- 800 a year are needed, four in each drone.
- Job: fix a landing leg's thin tube between two flat side plates. Two sit on each tube, 20 mm apart.
- Datum: the tube's axis. Tube: 22 mm outside, 1 mm wall, aluminium.
- The side plates' inner faces are 15.5 mm either side of the axis. Each has two 3.2 mm holes per clamp, 15.5 mm either side of the axis.
- The tube must neither slide nor turn, and must not be dented. A 2 mm spring pin, 10 mm long, fixes place and roll during assembly. It enters parallel to the side plates.
- The upper clamp's end face is also the leg's stop, so it must be flat and square to the tube.
- Landing load: about 710 N across the tube at the lower clamp.
- The side plates are 40 mm wide. Damp and dust.

A split clamp would squeeze a 1 mm wall, so this is a closed collar for epoxy. Its 22.2 mm bore leaves 0.1 mm all round for the glue, and 0.5 mm bevels lead the tube in.

It is milled from 6061-T6 as a 38 × 31 × 6 mm block. The 31 mm fills the space between the side plates. The 6 mm leaves 1.5 mm of metal beside each M3 thread. Across the tube, 710 N over 22 × 5 mm, the bore's length between its bevels, is only 6.5 MPa on the glue.

Each flat face has two M3 threads 31 mm apart, 8 mm deep in 11 mm drillings. The drillings from the two faces stop short of each other, and the 2 mm pin hole passes between their points with 2.7 mm to spare on each side. The pin hole goes through one side only.

The model, in CadQuery:

```python
"""Leg clamp."""

import math
import cadquery as cq

M3 = 3
M3_TAP_DRILL = 2.5
STRUT_D = 22
CLAMP_W, CLAMP_T, CLAMP_H = 38, 6, 15.5
CLAMP_BOLTS = 31
CLAMP_LEAD_IN, CLAMP_CORNER = 0.5, 1
CLAMP_PLAY = 0.2  # the bore is this much over its tube, for the epoxy
TAP_DEPTH, TAP_DRILL_DEPTH = 8, 11  # for the M3 threads
CROSS_PIN_D = 2
CLAMP_SCREWS = [(0, side * CLAMP_BOLTS / 2) for side in (-1, 1)]


def pin_holes(stations):
    """From the z axis out through the +y side, at each height z; the tube itself lies along x."""
    return (
        cq.Workplane("XZ")
        .pushPoints([(0, z) for z in stations])
        .circle(CROSS_PIN_D / 2)
        .extrude(-CLAMP_W / 2)
    )


def drilled(diameter, depth):
    """A blind hole with its drill point, from z = 0 down."""
    return (
        cq.Workplane("XZ")
        .polyline([
            (0, 0),
            (0, -depth - diameter / 2 / math.tan(math.radians(59))),
            (diameter / 2, -depth),
            (diameter / 2, 0),
        ])
        .close()
        .revolve(360, (0, 0), (0, 1))
    )


diameter = STRUT_D

pilot, pin_hole = drilled(M3_TAP_DRILL, TAP_DRILL_DEPTH), pin_holes([0])
tapped = pilot.union(cq.Workplane("XY").circle(M3 / 2).extrude(-TAP_DEPTH))

collar = (
    cq.Workplane("XY")
    .box(CLAMP_T, CLAMP_W, 2 * CLAMP_H)
    .edges("|X")
    .fillet(CLAMP_CORNER)
    .cut(cq.Workplane("YZ").circle((diameter + CLAMP_PLAY) / 2).extrude(CLAMP_T, both=True))
    .edges("%CIRCLE")
    .edges(cq.selectors.RadiusNthSelector(-1))
    .chamfer(CLAMP_LEAD_IN)
)
for x, y in CLAMP_SCREWS:
    screw_hole = tapped.translate((x, y, CLAMP_H))
    collar = collar.cut(screw_hole).cut(screw_hole.mirror("XY"))

result = collar.cut(pin_hole)
```
